- Closes the open front end of a robot's hollow base, and comes off for service.
- The base's end face is flat. Measured from the plinth and the middle plane, it is 162 mm wide up to z 70, widens to 170 mm at z 150, and ends at z 215 with 5 mm corners. Below z 18 a wider foot runs on to both sides.
- The opening is 134 mm wide, from z 18 to z 183.
- Four M4 threads, 10 mm deep, wait at y ±73, z 12 and 205.
- No load but knocks and leaning hands. Dry hall, IP40; it must not touch the plinth.
- 200 a year.

A flat sheet is enough, since the end face is flat and nothing hangs on the cover. I laser-cut it from 4.76 mm 5052-H32 and powder coat it.

The outline follows the base's flanks, so no edge stands out, and laps the opening by at least 14 mm at the sides. It starts 2 mm above the plinth, so an uneven floor can't lift it off its seat. All four corners are rounded by 5 mm.

The M4 screws are countersunk to leave the front smooth. Their cones go 2.2 mm deep, which leaves 2.5 mm of straight hole beneath them; a 2 mm sheet would be cut right through by the cone.

The part in build123d (millimetres):

```python
"""Front panel, lying flat with its front face up: x runs across the base from the middle plane, y is the height above the plinth."""

from build123d import *

def grid(dx, dy, centre=(0, 0)):
    """The four corners of a hole pattern."""
    return [(centre[0] + i * dx / 2, centre[1] + j * dy / 2) for i, j in ((-1, -1), (1, -1), (1, 1), (-1, 1))]


CLEAR = {3: 3.4, 4: 4.5, 5: 5.5, 6: 6.6, 8: 9, 10: 11}  # ISO 273 medium
COUNTERSINK = 2.24  # ISO 10642 head, times the thread
BASE_H = 215
BASE_W, WAIST_W, BASE_CORNER = 170, 162, 5
WAIST_Z, SHOULDER_Z = 70, 150
PANEL_T, PANEL_Z = 4.76, 2
PANEL_SCREWS = grid(146, 193, (0, 108.5))


def outline(*corners):
    """A flat shape through corners (x, y) or (x, y, radius)."""
    with BuildSketch() as sketch:
        Polygon(*[c[:2] for c in corners], align=None)
        for x, y, radius in (c for c in corners if len(c) > 2 and c[2]):
            fillet(sketch.vertices().sort_by_distance((x, y, 0))[0], radius)
    return sketch.sketch


def layer(shape, z0, z1, plane=Plane.XY, mode=Mode.ADD):
    """Extrudes a flat shape between two levels of a plane."""
    extrude(plane.offset(z0) * shape, amount=z1 - z0, dir=plane.z_dir, mode=mode)


def bosses(points, d, z0, z1, plane=Plane.XY, mode=Mode.ADD):
    with Locations(plane.offset((z0 + z1) / 2)), Locations(*points):
        Cylinder(d / 2, abs(z1 - z0), mode=mode)


def holes(points, d, z0, z1, plane=Plane.XY):
    bosses(points, d, z0, z1, plane, Mode.SUBTRACT)


def countersinks(points, d, top_d, face, way, plane=Plane.XY):
    """90 degree mouths on holes of d; way is +1 or -1, into the metal."""
    depth = (top_d - d) / 2
    with Locations(plane.offset(face + way * depth / 2)), Locations(*points):
        Cone(*(top_d / 2, d / 2)[::way], depth, mode=Mode.SUBTRACT)


def base_side(bottom):
    """Corners of the base's +y flank, from a height up to its top."""
    return [(WAIST_W / 2, bottom), (WAIST_W / 2, WAIST_Z), (BASE_W / 2, SHOULDER_Z), (BASE_W / 2, BASE_H, BASE_CORNER)]


def both_flanks(flank):
    return outline(*flank, *[(-y, *rest) for y, *rest in reversed(flank)])


def panel_shape():
    flank = base_side(PANEL_Z)
    return both_flanks([(*flank[0], BASE_CORNER), *flank[1:]])


def screwed_plate(shape, thickness, points, m):
    """A flat cover with countersunk holes in its upper face."""
    layer(shape, 0, thickness)
    holes(points, CLEAR[m], 0, thickness)
    countersinks(points, CLEAR[m], COUNTERSINK * m, thickness, -1)


with BuildPart() as part:
    screwed_plate(panel_shape(), PANEL_T, PANEL_SCREWS, 4)

result = part.part
```
